This part closes the end of a robot's wrist and carries the tool. All heights count from the wrist housing's front face. The tool side follows ISO 9409-1-50-4-M6 and lies 13.2 mm up: four M6 on a 50 mm circle at 45°, a 31.5 mm recess, a 63 mm pilot and a 6 mm pin hole. The housing offers a 65 mm bore 3 mm deep, cut into the five bosses that hold its screws and dowel, four M4 threads on a 72 mm circle at 45°, and a 4 mm dowel opposite the tool's pin, 36 mm from the axis and 4 mm proud. A clear ring of 81.2 mm bore surrounds the joint up to 4 mm; its seal needs a shoulder 86 mm across at 5 mm. Eight LEDs shine upward from below, 27.8 mm from the axis, the first at 22.5°, and must light that ring. Tilting peaks at 54 N m. The wrist must stay closed with no tool fitted. Yearly need: 1,000.

Nearly every interface is round and on one axis, so I turn the part from 6061-T6 bar and mill the rest. A spigot fits the 65 mm bore with 0.01 mm a side, which centres the tool face on the wrist; the dowel sets its angle.

The M6 threads are blind. With 8.5 mm of thread the drill's tip stops 1.6 mm short of the inside, so the wrist stays closed without a tool. Four M4 screws sit in counterbores outside the pilot; at 54 N m the worst one carries 2 × 54 / (4 × 0.036) = 750 N.

The LEDs shine up and the ring lies to the side. Eight windows, 7 mm wide and 3.5 mm high, are milled outward between the screws. At the inner end of each, a 45° vee is cut above its LED, and the flank throws the light outward. This saves separate mirrors or light guides.

The model, in CadQuery:

```python
"""Tool flange. z points to the tool, and the wrist housing's front face lies at z = 44 (END_L); the tool's pin is on +x."""

import math
import cadquery as cq

FLANGE_REACH = 113.2        # from the robot's fifth axis to the tool face
REGISTER = 0.01             # a side, off the spigot that centres the flange
LEAD_IN = 0.5
PITCH = {2: 0.4, 3: 0.5, 4: 0.7, 5: 0.8, 6: 1, 8: 1.25, 10: 1.5}
CLEARANCE = {2: 2.4, 3: 3.4, 4: 4.5, 5: 5.5, 6: 6.6, 10: 11}
COUNTERBORE = {3: 6, 4: 7.5, 5: 9.5, 6: 11}
DRILL_POINT = 140


class S:
    """Sizes of the arm's small joint drive: its outer radius, and the way from the fifth axis to z = 0."""
    r = 43
    branch_z = 56


END_L = 44
LIGHT_T = 5
FLANGE_RIM = 9.5
TOOL_FACE = FLANGE_REACH - S.branch_z
TOOL_PILOT_D, TOOL_RECESS_D, TOOL_PCR = 63, 31.5, 25        # ISO 9409-1-50-4-M6
END_SCREW_R, END_SCREWS, END_DOWEL, END_DOWEL_TURN, END_DOWEL_PROUD = 36, (45, 135, 225, 315), (4, 10), 180, 4
END_SPIGOT_R, END_SPIGOT_W, END_SPIGOT_H = 32.5, 2, 2.5     # it centres the tool flange between the housing's bosses


def polar(r, angle, z=0):
    return (r * math.cos(math.radians(angle)), r * math.sin(math.radians(angle)), z)


def spread(count, first=0):
    return [first + 360 * k / count for k in range(count)]


def chamfered(points):
    """The corners of an outline; a third number is that corner's chamfer."""
    out = []
    for before, p, after in zip(points[-1:] + points, points, points[1:] + points[:1]):
        out += [tuple(p[i] + (q[i] - p[i]) * p[2] / math.dist(p[:2], q[:2]) for i in (0, 1)) for q in (before, after)] if len(p) > 2 else [p]
    return out


def drilled(at, way, *steps):
    """A cutter from at, UP or DOWN, with steps of (diameter, depth) and a drill's point."""
    profile, z = [(0, 0)], 0
    for d, to in steps:
        profile, z = profile + [(d / 2, way * z), (d / 2, way * to)], to
    tip = z + steps[-1][0] / 2 / math.tan(math.radians(DRILL_POINT / 2))
    return cq.Workplane("XZ", origin=at).polyline(profile + [(0, way * tip)]).close().revolve(360, (0, 0), (0, 1))


UP, DOWN = 1, -1
LIGHT_BORE = S.r - 2.5


def tool_flange_profile():
    step, pilot, recess = END_L + LIGHT_T, TOOL_PILOT_D / 2, TOOL_RECESS_D / 2
    inner, outer, foot = END_SPIGOT_R - END_SPIGOT_W, END_SPIGOT_R - REGISTER, END_L - END_SPIGOT_H
    return [(0, END_L), (inner, END_L), (inner, foot, 0.3), (outer, foot, LEAD_IN), (outer, END_L), (LIGHT_BORE, END_L, LEAD_IN), (LIGHT_BORE, step), (S.r, step), (S.r, END_L + FLANGE_RIM, 2.5),
            (pilot, END_L + FLANGE_RIM), (pilot, TOOL_FACE, LEAD_IN), (recess, TOOL_FACE, LEAD_IN), (recess, TOOL_FACE - 6), (0, TOOL_FACE - 6)]


TOOL_BOLTS, LIGHT_WINDOWS, WINDOW_W, WINDOW_H, WINDOW_FROM = spread(4, 45), spread(8, 22.5), 7, 3.5, 29.5
MIRROR_W = 2


def tool_flange_holes():
    """The tool's threads are blind, so that the module stays shut without a tool."""
    thread, core = 8.5, 6 - PITCH[6]
    return ([drilled(polar(END_SCREW_R, END_DOWEL_TURN, END_L), UP, (END_DOWEL[0], END_DOWEL_PROUD + 0.5), (END_DOWEL[0] - 0.2, END_DOWEL_PROUD + 2))]
            + [drilled(polar(TOOL_PCR, a, TOOL_FACE), DOWN, (6, thread), (core, thread + 2.2 * PITCH[6])) for a in TOOL_BOLTS]
            + [drilled((TOOL_PCR, 0, TOOL_FACE), DOWN, (6, 6), (5.8, 7.5))])


def light_mirror():
    """A vee at a window's inner end, whose flank throws the light of the LED below it outward."""
    vee = cq.Workplane("XZ").polyline([(-WINDOW_H, 0), (WINDOW_H, 0), (0, WINDOW_H)]).close().extrude(MIRROR_W / 2, both=True)
    end = (
        cq.Workplane("XZ", origin=(0, MIRROR_W / 2, 0))
        .polyline([(0, 0), (WINDOW_H, 0), (0, WINDOW_H)]).close()
        .revolve(180, (0, 0), (0, 1))
    )
    return vee.union(end).union(end.mirror("XZ"))


flange = cq.Workplane("XZ").polyline(chamfered(tool_flange_profile())).close().revolve(360, (0, 0), (0, 1))

window = (
    cq.Workplane("XY", origin=(WINDOW_FROM + 10, 0, END_L + WINDOW_H / 2))
    .box(20, WINDOW_W, WINDOW_H)
    .edges("|Z").fillet(2.5)
)
spigot_gap = (
    cq.Workplane("XY", origin=(WINDOW_FROM + 10 - 2 * END_SPIGOT_H, 0, END_L - END_SPIGOT_H / 2))
    .box(20, 2 * WINDOW_W, END_SPIGOT_H)
    .edges("|Z").fillet(2.5)
)
mirror = light_mirror().translate((WINDOW_FROM, 0, END_L))
for cutter in (window, spigot_gap, mirror):
    for a in LIGHT_WINDOWS:
        flange = flange.cut(cutter.rotate((0, 0, 0), (0, 0, 1), a))

flange = (
    flange.copyWorkplane(cq.Workplane("XY", origin=(0, 0, END_L + FLANGE_RIM)))
    .pushPoints([polar(END_SCREW_R, a) for a in END_SCREWS])
    .cboreHole(CLEARANCE[4], COUNTERBORE[4], 4)
)
for cutter in tool_flange_holes():
    flange = flange.cut(cutter)

result = flange
```
